A switchboard frame needs a rail that ties two corner posts together at the floor, at the roof, and above and below a pair of doors. Six go into each cabinet, 6000 a year, indoors. Measured from the rail's middle and its outer corner, M6 screws enter tapped posts at ±400 mm, 19 mm up the front face. At the floor, M6 screws pass down into the base at ±152.4 and ±402 mm, 22.5 mm back. Turned over at the top, the rail receives the roof's M6 screws at 0 and ±304.8 mm, also 22.5 mm back. A door screw, M6, must find a strong thread 38.1 mm right of the middle and 19 mm from the corner, whichever way up the rail is fitted.

Two faces at right angles are wanted, so the rail is an angle: 38.1 x 38.1 mm in 2.5 mm steel, 824 mm long, punched, bent once and powder coated. One bend keeps every hole in a flat blank.

I make one part serve all six places. Turning it over swaps left and right, so each hole pattern is symmetrical about the middle. That is why there are door-screw holes at both +38.1 and -38.1 mm.

The holes differ by what the screw does. Screws that go on into posts or base get 7 mm clearance. The three roof holes are tapped M6 in the sheet, which gives 2.5 turns of thread; that suits a screw that is seldom undone. The door screws are undone at every service, so their holes are 8.7 mm, for clinch nuts with full threads.

The part in build123d (millimetres):

```python
"""Cross rail. Angle between two posts; the door screws go into nuts clinched in it."""

from build123d import *

PITCH = 38.1
FRAME_T = 2.5
SCREW_D = 6
CLEAR = 7
CLINCH_HOLE = 8.7
POST_STEP = 19
RAIL_SCREW_X = 10.5 * PITCH
RAIL_Y = POST_STEP + FRAME_T
RAIL_HALF, RAIL_FOOT_Y = 412, 44
BASE_SCREW_XS, ROOF_SCREW_XS = (-402, -152.4, 152.4, 402), (-304.8, 0, 304.8)
DOOR_SCREWS = [(PITCH, 23.5 * PITCH), (PITCH, 39.5 * PITCH)]


def turned(point, angle):
    return Vector(point).rotate(Axis.Z, angle)


def outline(*corners):
    """A polygon; a corner's third number is its radius."""
    corners = [tuple(corner) for corner in corners]
    with BuildSketch(mode=Mode.PRIVATE) as sketch:
        Polygon(*(corner[:2] for corner in corners), align=None)
        for corner in corners:
            if len(corner) > 2 and corner[2]:
                fillet(sketch.vertices().sort_by_distance((*corner[:2], 0))[0], corner[2])
    face = sketch.face()
    return face if face.normal_at().Z > 0 else -face


def folded(line, t, r=None):
    """The section of sheet t thick whose face follows the line, with the metal on its left and inside radius r."""
    r, line = r or t, [Vector(point) for point in line]
    ways = [(b - a).normalized() for a, b in zip(line, line[1:])]
    near, far = [], []
    for point, before, after in zip(line, [ways[0], *ways], [*ways, ways[-1]]):
        other = point + turned(before + after, 90) * (t / (1 + before.dot(after)))
        turn = before.cross(after).Z
        radii = (0, 0) if abs(turn) < 1e-6 else (r + t, r) if turn > 0 else (r, r + t)
        near.append((point.X, point.Y, radii[0]))
        far.append((other.X, other.Y, radii[1]))
    return outline(*near, *reversed(far))


def holes(points, d, depth, plane=Plane.XY):
    """Holes square to a plane, to that depth on both sides of it."""
    with Locations(plane), Locations(*points):
        Cylinder(d / 2, 2 * depth, mode=Mode.SUBTRACT)


def grid(xs, ys):
    return [(x, y) for x in xs for y in ys]


def both(size, about=0):
    return about - size, about + size


with BuildPart() as part:
    extrude(Plane.YZ * folded([(0, PITCH), (0, 0), (PITCH, 0)], FRAME_T), RAIL_HALF, both=True)
    holes(grid(both(RAIL_SCREW_X), [PITCH / 2]), CLEAR, FRAME_T, Plane.XZ)
    holes(grid(both(DOOR_SCREWS[0][0]), [PITCH / 2]), CLINCH_HOLE, FRAME_T, Plane.XZ)
    holes(grid(BASE_SCREW_XS, [RAIL_FOOT_Y - RAIL_Y]), CLEAR, FRAME_T)
    holes(grid(ROOF_SCREW_XS, [RAIL_FOOT_Y - RAIL_Y]), SCREW_D, FRAME_T)

result = part.part
```
